The exhibit's base frame lies flat on a gallery floor, and this member ties its two sides together, once at the front and once at the back. Two are needed a year.

Measure from its middle. The mild steel side rails have their inner faces at ±875 mm. Two keel rails, 50 mm square, meet one long face at ±530 mm, and that face lies 25 mm from the centreline. All rails are 50 mm high, and the tops must be flush: at the back the cabin floor and the hull's feet rest there, at the front two 18 mm posts at ±862 mm and a deck rim.

Visitors bring up to 2,500 N. The gallery floor may be hollow, so assume the member has to bridge from side to side with all of that at its middle. Dry room, scuffed by shoes and mops.

Flush tops and a joint face 25 mm off the centreline call for a section 50 mm high and 50 mm wide. Square tube gives that with flat faces for every neighbour, so nothing needs notching. I take S235, which welds to the side rails, 50 × 50 × 4.

The bad case is the hollow floor: 2,500 N in the middle of 1,750 mm is 1,094 N m. The tube's section modulus is about 10,100 mm³, so the stress is 108 N/mm², less than half of yield.

The length is 2 × 875 = 1,750 mm, sawn square at both ends. The ends butt against the side rails and are welded all round, which also closes the tube. There are no holes: everything that stands on this rail is welded to it or simply rests there. Paint goes on after welding.

The model, in build123d:

```python
"""Cross rail, drawn along Z from one end; the middle that the brief measures from is at z = 875."""

import math
from build123d import *

RIVET_NUT = {6: (9, 15), 12: (16, 24)}
RAIL, RAIL_WALL = 50, 4
SKID_X = 900
UP = (0, 0, 1)
AHEAD = (0, -1, 0)
NY = AHEAD
ON = (Align.CENTER, Align.CENTER, Align.MIN)


def corners(points, closed=False):
    """Lines and arcs through corners: (x, y), (x, y, radius) or (Vector, radius)."""
    rows = [(p[0], p[1]) if isinstance(p[0], Vector) else (Vector(p[0], p[1]), p[2] if len(p) > 2 else 0) for p in points]
    turns = []
    for k, (p, r) in enumerate(rows):
        if not r or not closed and k in (0, len(rows) - 1):
            turns.append((p, None, p))
            continue
        a, b = (rows[k - 1][0] - p).normalized(), (rows[(k + 1) % len(rows)][0] - p).normalized()
        half = math.radians(a.get_angle(b)) / 2
        turns.append((p + a * (r / math.tan(half)), p + (a + b).normalized() * (r / math.sin(half) - r), p + b * (r / math.tan(half))))
    edges = []
    for k, (start, middle, end) in enumerate(turns):
        if middle is not None:
            edges.append(Edge.make_three_point_arc(start, middle, end))
        if (closed or k < len(turns) - 1) and ((after := turns[(k + 1) % len(turns)][0]) - end).length > 1e-6:
            edges.append(Edge.make_line(end, after))
    return edges


def outline(points):
    """A face in XY through corners with their radii."""
    turn = sum(a[0] * b[1] - a[1] * b[0] for a, b in zip(points, [*points[1:], points[0]]))
    return Face(Wire(corners(points if turn > 0 else points[::-1], True)))


def rectangle(x0, x1, y0, y1, r=0):
    return outline([(x0, y0, r), (x1, y0, r), (x1, y1, r), (x0, y1, r)])


def pose(origin, z=UP, x=None):
    return Location(Plane(origin, z_dir=z) if x is None else Plane(origin, x, z))


def drilled(d, depth, way, spots):
    with Locations(*(pose(p, way) for p in spots)):
        Cylinder(d / 2, depth, align=ON, mode=Mode.SUBTRACT)


def box_section(w, h, wall):
    return Face(rectangle(-w / 2, w / 2, -h / 2, h / 2, wall).outer_wire(), [rectangle(-w / 2 + wall, w / 2 - wall, -h / 2 + wall, h / 2 - wall).outer_wire()])


length = 2 * SKID_X - RAIL
spots = ()

with BuildPart() as p:
    extrude(box_section(RAIL, RAIL, RAIL_WALL), length)
    if spots:
        drilled(RIVET_NUT[6][0], RAIL_WALL, NY, [(0, RAIL / 2, z) for z in spots])

result = p.part
```
